This part stops the motor's main ball bearing from being pushed inward out of its housing. Take the bearing's inner face as zero.

The bearing is 72 mm outside and may be touched only outside 62 mm diameter. Its housing ends 0.3 mm short of that face. Three M5 screws come through the housing on an 80 mm circle at 30, 150 and 270 degrees, and their tips reach 5 mm past zero. Around you is the winding, with a clear bore of 103 mm. Behind you, cooling blades spin from 7.5 mm onward. A 38 mm shaft collar runs through the middle.

Thrust is 900 N. It's greasy and sometimes damp in there. 30,000 a year.

A flat ring does the job, blanked from 5 mm S235 and zinc-plated against the damp. The 64 mm bore leaves a 4 mm band bearing on the outer ring and stays clear of the rest of the bearing.

The screws arrive from the far side, and 4.7 mm nuts behind a 5 mm ring would hit the blades at 7.5 mm, so the ring itself is tapped. Five millimetres gives about six turns of M5 thread for 900 / 3 = 300 N a screw. It also ends flush with the screw tips and leaves 2.5 mm to the blades.

The outside is 94 mm. That keeps 4.5 mm of steel beyond each tapped hole and 4.5 mm of air to the winding. Both faces are flat, so it can't be fitted the wrong way round.

CAD program (build123d, mm):

```python
"""Retainer."""

from math import cos, radians, sin
from build123d import *

ABUTMENT_D = 64
RETAINER_D, RETAINER_BORE, RETAINER_T = 94, ABUTMENT_D, 5
RETAINER_CIRCLE = 80
RETAINER_BOLTS = [(RETAINER_CIRCLE / 2 * cos(radians(a)), RETAINER_CIRCLE / 2 * sin(radians(a))) for a in (30, 150, 270)]


def discs(plane, d, places=((0, 0),)):
    with BuildSketch(plane) as s:
        with Locations(*places):
            Circle(d / 2)
    return s.sketch


def ring(bore, d, length, plane=Plane.XY):
    with BuildPart() as p:
        extrude(discs(plane, d), length)
        extrude(discs(plane, bore), length, mode=Mode.SUBTRACT)
    return p.part


with BuildPart() as p:
    add(ring(RETAINER_BORE, RETAINER_D, RETAINER_T))
    extrude(discs(Plane.XY, 5, RETAINER_BOLTS), RETAINER_T, mode=Mode.SUBTRACT)

result = p.part
```
